Air pressure on a vacuum robot's bellows pulls the ball screw upward, and with it the bridge that holds the screw's lower bearing. A strut beside the screw shall take this force straight to the flange above.

- Bridge below: flat top, with an M5 screw that comes up through it and stands 10 mm proud.
- Above, 403 mm higher: a 12 mm thick ring with a 5.5 mm hole, and behind it an M5 thread 9 mm deep in the flange.
- Both lie on one upright line, 119.5 mm from the robot's axis.
- Room: a can with a 252.4 mm bore surrounds everything. On the inner side a moving motor plate passes, 10.7 mm from the line.
- Load, pressing on the strut's ends: 1.65 kN from the air, and up to 7.4 kN when the drive runs on its lower stop; reckon with all of it here.
- It is fitted from below, with the ring already in place.
- Room air, up to 80 °C.
- We need 150 a year.

This is a long, thin strut, so buckling and the room beside the can decide its diameter. The can's wall is 6.7 mm from the middle line; a 12 mm bar leaves 0.7 mm. As a bar with hinged ends it buckles at π² × 193,000 × 1,018/403² = 11.9 kN, against 7.4 kN at worst. Under the air it shortens by 1,650 × 403/(113 × 193,000) = 0.03 mm.

Drawn 304 bar already has the right diameter and doesn't rust, so only the ends are turned. In aluminium the same bar would give nearly three times as much.

The upper end has an M5 stud, 20 mm long: 12 mm pass the ring and 8 mm hold in the flange. The shoulder round it presses on the ring, so the thread doesn't carry the air's force. The lower end has an M5 thread 12 mm deep for the bridge's screw. Two flats, 10 mm across, take a spanner while the stud is screwed in from below.

The model, in build123d:

```python
"""Stay. A strut beside the ball screw: it takes the air's pull on the bellows from the lift bridge straight back to the flange."""

from build123d import *

FLANGE_UNDER = 461
RING_Z = (449, FLANGE_UNDER)
STAY_D, STAY_STUD, STAY_THREAD, STAY_FLATS = 12, 20, 12, (10, 14)  # flats: across and long
LIFT_MOTOR_Z = 46
COARSE = {1.6: 0.35, 2: 0.4, 3: 0.5, 4: 0.7, 5: 0.8, 6: 1, 10: 1.5}
FLIP = Rot(180, 0, 0)
CUT = Mode.SUBTRACT


def below(points, z):
    return [Pos(x, y, z) * FLIP for x, y in points]


def turned(profile, zero=0, mode=Mode.ADD):
    """Revolves (diameter, height) about z; a third size is the radius of that corner. The height zero becomes z = 0."""
    with BuildSketch(Plane.XZ, mode=Mode.PRIVATE) as section:
        Polygon(*[(d / 2, z - zero) for d, z, *_ in profile], align=None)
        for d, z, r in (corner for corner in profile if len(corner) > 2):
            fillet(section.vertices().sort_by_distance((d / 2, z - zero))[0], r)
    revolve(section.sketch, Axis.Z, mode=mode)


def slab(outline, z0, z1, mode=Mode.ADD):
    extrude(outline.moved(Pos(0, 0, z0)), z1 - z0, dir=(0, 0, 1), mode=mode)


def oblong(x, y, r=0):
    with BuildSketch(mode=Mode.PRIVATE) as outline:
        with Locations((sum(x) / 2, sum(y) / 2)):
            Rectangle(x[1] - x[0], y[1] - y[0])
        if r:
            fillet(outline.vertices(), r)
    return outline.sketch


def bar(x, y, z, r=0, mode=Mode.ADD):
    slab(oblong(x, y, r), *z, mode=mode)


def span(width, middle=0):
    return (middle - width / 2, middle + width / 2)


def tap(mouths, m, depth):
    """A blind thread; its core hole runs two pitches further."""
    with BuildPart(mode=Mode.PRIVATE) as hole:
        core, end = m - COARSE[m], -depth - 2 * COARSE[m]
        turned([(0, 0), (m, 0), (m, -depth), (core, -depth), (core, end), (0, end - 0.3 * core)])
    with Locations(*mouths):
        add(hole.part, mode=CUT)


(flats, flats_l), top = STAY_FLATS, RING_Z[0] - LIFT_MOTOR_Z
with BuildPart() as stay:
    turned([(0, 0), (STAY_D - 1, 0), (STAY_D, 0.5), (STAY_D, top - 0.5), (STAY_D - 1, top), (5, top), (5, top + STAY_STUD - 0.6), (3.8, top + STAY_STUD), (0, top + STAY_STUD)])
    for side in (-1, 1):
        bar(span(STAY_D), span(2, side * (flats / 2 + 1)), span(flats_l, 2 * flats_l), mode=CUT)  # spanner flats
    tap(below([(0, 0)], 0), 5, STAY_THREAD)

result = stay.part
```
